Wanted: the fixed outer member of an orbital motor's gear set, 5,000 a year. We have no form grinder and don't match parts by hand.

- Inside rolls a hardened star, 14.97 mm wide (±0.005), on an orbit of 2.3 mm radius. Its four tips reach 17.8 mm from its own centre. Its outline is generated for five round lobes of radius 7 on a circle of radius 22.5, at 18° and every 72°.
- The star needs 0.02 to 0.04 mm of side play between the flat plates above and below, which are 60 mm across.
- Two 6 mm oil feeds must cross on radius 22, at 18° and 162°, and three M7 screws on radius 22.5, at 90°, 234° and 306°.
- The upper joint takes an O-ring 54 x 1.5; leakage may drain along the screws.
- Chambers see 225 bar. Lobe contact reaches about 1,900 MPa.

Contact pressure settles the steel: 100Cr6, through-hardened to about 60 HRC. The blank is turned, drilled and rough-milled, then hardened and its faces ground to 15 mm ±0.005. The opening is wire-cut last, which removes the distortion of hardening without a form grinder and makes any ring fit any star.

Feeds and screws fall at the same angles as the lobes, so they pass through them. At least 3.4 mm of steel is left between a hole and the lobe's running face, and the ring stays at 60 mm.

Between the lobes the valleys lie on radius 21. The star's tips reach 20.1 mm, so they never touch there. Corners of radius 4 suit the wire and spread the stress, and the rim behind a valley is 9 mm thick.

The top face has an O-ring groove 1.15 deep, with notches to the three screw holes that keep the rim free of port pressure.

The model, in CadQuery:

```python
"""Gear ring."""

from math import acos, cos, degrees, radians, sin
import cadquery as cq

BODY_D = 60
SEAM = 0.3  # chamfer at every joint
RING_H = 15
CORD = 1.5
STACK_RING_D = 54
GROOVE_W, GROOVE_H = 2, 1.15  # 23% squeeze
NOTCH_W, NOTCH_H, NOTCH_R = 4.76, 0.9, 26  # each groove drains through the screw holes to the case, so port pressure can't spread over a joint
LOBES = 5
LOBE_R = 7
STACK_R = 22.5  # circle of the lobes; each lobe holds a screw or an oil feed
VALLEY_R = 21
VALLEY_FILLET = 4
LOBE_ANGLES = [18 + k * 360 / LOBES for k in range(LOBES)]
FEED_ANGLES = [LOBE_ANGLES[0], LOBE_ANGLES[2]]  # ports A and B
BOLT_ANGLES = [a for a in LOBE_ANGLES if a not in FEED_ANGLES]
M7_CLEAR = 7.2
OIL_D = 6
PASSAGE_R = 22


def polar(r, angle):
    return (r * cos(radians(angle)), r * sin(radians(angle)))


def circle_of(r, angles):
    return [polar(r, a) for a in angles]


def drained_groove(z, inner=STACK_R):
    """The O-ring lies against the outer wall; a notch opens the inner wall to each screw hole."""
    r = STACK_RING_D / 2 + CORD - GROOVE_W / 2
    top = cq.Workplane("XY", origin=(0, 0, z))
    groove = top.circle(r + GROOVE_W / 2).circle(r - GROOVE_W / 2).extrude(-GROOVE_H)
    notch = (
        cq.Workplane("XY", origin=((inner + NOTCH_R) / 2, 0, z))
        .slot2D(NOTCH_R - inner + NOTCH_W, NOTCH_W)
        .extrude(-NOTCH_H)
    )
    for angle in BOLT_ANGLES:
        groove = groove.union(notch.rotate((0, 0, 0), (0, 0, 1), angle))
    return groove


def stack_layer(height):
    """A disc with three screw holes, two oil feeds and an O-ring groove on top."""
    screws = cq.Workplane("XY").pushPoints(circle_of(STACK_R, BOLT_ANGLES)).circle(M7_CLEAR / 2).extrude(height)
    feeds = cq.Workplane("XY").pushPoints(circle_of(PASSAGE_R, FEED_ANGLES)).circle(OIL_D / 2).extrude(height)
    return (
        cq.Workplane("XY")
        .circle(BODY_D / 2)
        .extrude(height)
        .faces("<Z or >Z")
        .edges()
        .chamfer(SEAM)
        .cut(drained_groove(height))
        .cut(screws)
        .cut(feeds)
    )


def ring_opening(height):
    # the fillet centres lie on a circle inside the valleys, at this angle from each lobe
    fillet_r = VALLEY_R - VALLEY_FILLET
    reach = LOBE_R + VALLEY_FILLET
    spread = degrees(acos((fillet_r**2 + STACK_R**2 - reach**2) / (2 * fillet_r * STACK_R)))

    def lobe_end(angle, side):
        """Where the lobe meets its fillet."""
        lx, ly = polar(STACK_R, angle)
        fx, fy = polar(fillet_r, angle + side * spread)
        return (lx + (fx - lx) * LOBE_R / reach, ly + (fy - ly) * LOBE_R / reach)

    pitch = 360 / LOBES
    outline = cq.Workplane("XY").moveTo(*polar(VALLEY_R, LOBE_ANGLES[0] - pitch + spread))
    for a in LOBE_ANGLES:
        outline = (
            outline.threePointArc(polar(VALLEY_R, a - pitch / 2), polar(VALLEY_R, a - spread))
            .tangentArcPoint(lobe_end(a, -1), relative=False)
            .threePointArc(polar(STACK_R - LOBE_R, a), lobe_end(a, 1))
            .tangentArcPoint(polar(VALLEY_R, a + spread), relative=False)
        )
    return outline.close().extrude(height)


result = stack_layer(RING_H).cut(ring_opening(RING_H))
```
